After a motor's coils are wound, each slot still has an open mouth toward the rotor, and two coils of different phases lie side by side in it. One piece should deal with both.
- The slot's plastic liner is 97 mm long. Its two lips present a ledge at radius 43.5 mm from the motor's axis, with a 2.5 mm gap between them.
- Inside the liner the width is 6.7 mm at that ledge and grows outward. Its floor is at radius 55.5 mm.
- The two coils leave about 1.2 mm between them, down the middle of the slot.
- The piece goes in lengthwise from one end, past finished windings.
- 600 V DC bus, windings at up to 155 °C; epoxy fills the slot later.
- Needed: 90,000 a year.

Closing the mouth takes a bar across the slot, and parting the phases takes a web down its middle, so the section is a tee. It is constant along its length, and a drawn PPSU profile cut to 97 mm needs no mould. The material is stiff enough at 155 °C to be pushed and to stay straight.

The bar is 6.6 mm wide and 0.5 mm thick. It leaves 0.05 mm at each side, so it slides but still covers both lips. The web is also 0.5 mm thick, which leaves about a third of a millimetre to each coil, so it passes without scraping the enamel. It stops 0.05 mm short of the liner's floor.

At 600 V the web sees 1.2 kV/mm, far below what PPSU stands. A 0.2 mm radius joins bar and web.

The model, in CadQuery:

```python
"""Slot wedge."""

from math import cos, radians, tan
import cadquery as cq

CORE_L = 90
SLOTS = 18
TOOTH_W = 7.5
SLOT_PITCH = 360 / SLOTS
SLOT_TOP = 43
SLOT_BOTTOM = 56
LINER_T = 0.5
WEDGE_T = 0.5
WEDGE_PLAY = 0.05
INSULATOR_T = 2
SADDLE_H = 1.5
LINER_OUT = INSULATOR_T + SADDLE_H  # the liners stand this far out of the core


def flank(u):
    """Half a slot's width at u from the axis."""
    return u * tan(radians(SLOT_PITCH / 2)) - TOOTH_W / 2 / cos(radians(SLOT_PITCH / 2))


LINER_L = CORE_L + 2 * LINER_OUT
LINER_WALL = LINER_T / cos(radians(SLOT_PITCH / 2))
WEDGE_FROM = SLOT_TOP + LINER_T


def mirrored(corners):
    return [(u, -v) for u, v in reversed(corners)]


# A tee: its bar lies on the liner's lips, and its web parts the two phases in the slot
bar, web, top = flank(WEDGE_FROM) - LINER_WALL - WEDGE_PLAY, WEDGE_T / 2, WEDGE_FROM + WEDGE_T
half = [(WEDGE_FROM, bar), (top, bar), (top, web), (SLOT_BOTTOM - LINER_T - WEDGE_PLAY, web)]
wedge = (
    cq.Workplane("XY")
    .polyline(half + mirrored(half))
    .close()
    .extrude(LINER_L)
    .edges("|Z")
    .edges(cq.selectors.BoxSelector((top - 0.1, -web - 0.1, 0), (top + 0.1, web + 0.1, LINER_L)))
    .fillet(0.2)
)

result = wedge
```
